A field robot has a toggle switch on its sloping end panel that stops both drives. Crop stems and passing hands must not knock it, yet a finger must reach it at once.

Take the panel's outer face and the switch's axis as datum. The switch's M12 bush stands 9 mm proud, and its nut is 15 mm across flats and 3 mm thick. The lever pivots 4.8 mm above the panel, is 21 mm long and swings up and down the slope, 13° each way; its tip reaches 25.8 mm. As the robot drives, stems too pass up and down the slope. The panel has about 69 mm of flat along the slope. Sideways, a cover plate begins 20 mm from the axis on one side, and the panel ends 44 mm away on the other.

Outdoors, dusty, handled daily. We need 25 a year.

A finger pushes the lever along its swing, so both ends of the swing must stay open and only the sides can be closed. If the lever swings along the slope, stems run in through the open ends whenever the robot drives, and push it the way it swings. So the panel's designer is asked to fit the switch turned 90°, which the panel's round hole allows; the lever then swings sideways. That suggests a channel across the slope: a base with two upright cheeks, laser-cut from 2 mm 5052 sheet and bent twice.

The cheeks stand 29 mm high, about 3 mm above the lever's tip. They are 36 mm long at the base and taper from 14 mm up to 16 mm at the top. That still covers the tip at both ends of its swing and opens the way for a finger. Each cheek has a 22 × 5 mm slot.

Outside width is 32 mm, within the 69 mm of flat along the slope. Sideways, the 36 mm length leaves 2 mm to the cover plate; 40 mm would touch it. Inside, 24 mm of flat remains between the bends, enough for the nut's 17.3 mm corners.

A 12.2 mm hole lets the switch's own nut clamp the guard, so it needs no screws. Only that nut's grip keeps it from turning. As the robot drives, the cheeks stand across the stems' way, and a stem that slips over them pushes across the lever's swing, which doesn't throw it. A hand or stem that comes in from the side can still reach the lever and throw it; that is the price of quick access. Tumbling takes the sharp edges off.

CAD program (OpenSCAD, mm):

```openscad
// Switch guard. Its channel runs along x, which lies across the panel's slope.

$fn = 96;
eps = 0.01;

// sheet thickness and inner bend radius
THIN = 2;
THIN_R = 2;

PANEL_HOLE = 12.2;

GUARD_L = 36;
GUARD_W = 32;
GUARD_H = 29;
GUARD_TOP = 16;
GUARD_SHOULDER = 14;
GUARD_SLOT = [22, 5];

// Upright area on y = 0 with its two lower corners rounded
module trough(width, height, radius) {
    hull() {
        for (side = [-1, 1])
            translate([side * (width / 2 - radius), radius])
                circle(r = radius);
        translate([-width / 2, radius])
            square([width, height - radius]);
    }
}

// Section of the bent sheet; THIN_R is inside the bends
module folded() {
    difference() {
        trough(GUARD_W, GUARD_H + eps, THIN_R + THIN);
        translate([0, THIN])
            trough(GUARD_W - 2 * THIN, GUARD_H, THIN_R);
    }
}

module slot(size) {
    hull()
        for (side = [-1, 1])
            translate([side * (size[0] - size[1]) / 2, 0])
                circle(d = size[1]);
}

// Side view of the guard, with the slot through both cheeks
module cheek() {
    difference() {
        polygon([
            [GUARD_L / 2, -eps],
            [GUARD_L / 2, GUARD_SHOULDER],
            [GUARD_TOP / 2, GUARD_H],
            [-GUARD_TOP / 2, GUARD_H],
            [-GUARD_L / 2, GUARD_SHOULDER],
            [-GUARD_L / 2, -eps]
        ]);
        translate([0, GUARD_SHOULDER + 1])
            slot(GUARD_SLOT);
    }
}

module guard() {
    difference() {
        intersection() {
            rotate([90, 0, 90])
                linear_extrude(height = GUARD_L + 2 * eps, center = true)
                    folded();
            rotate([90, 0, 0])
                linear_extrude(height = GUARD_W + 2 * eps, center = true)
                    cheek();
        }
        translate([0, 0, -eps])
            cylinder(d = PANEL_HOLE, h = THIN + 2 * eps);
    }
}

guard();
```
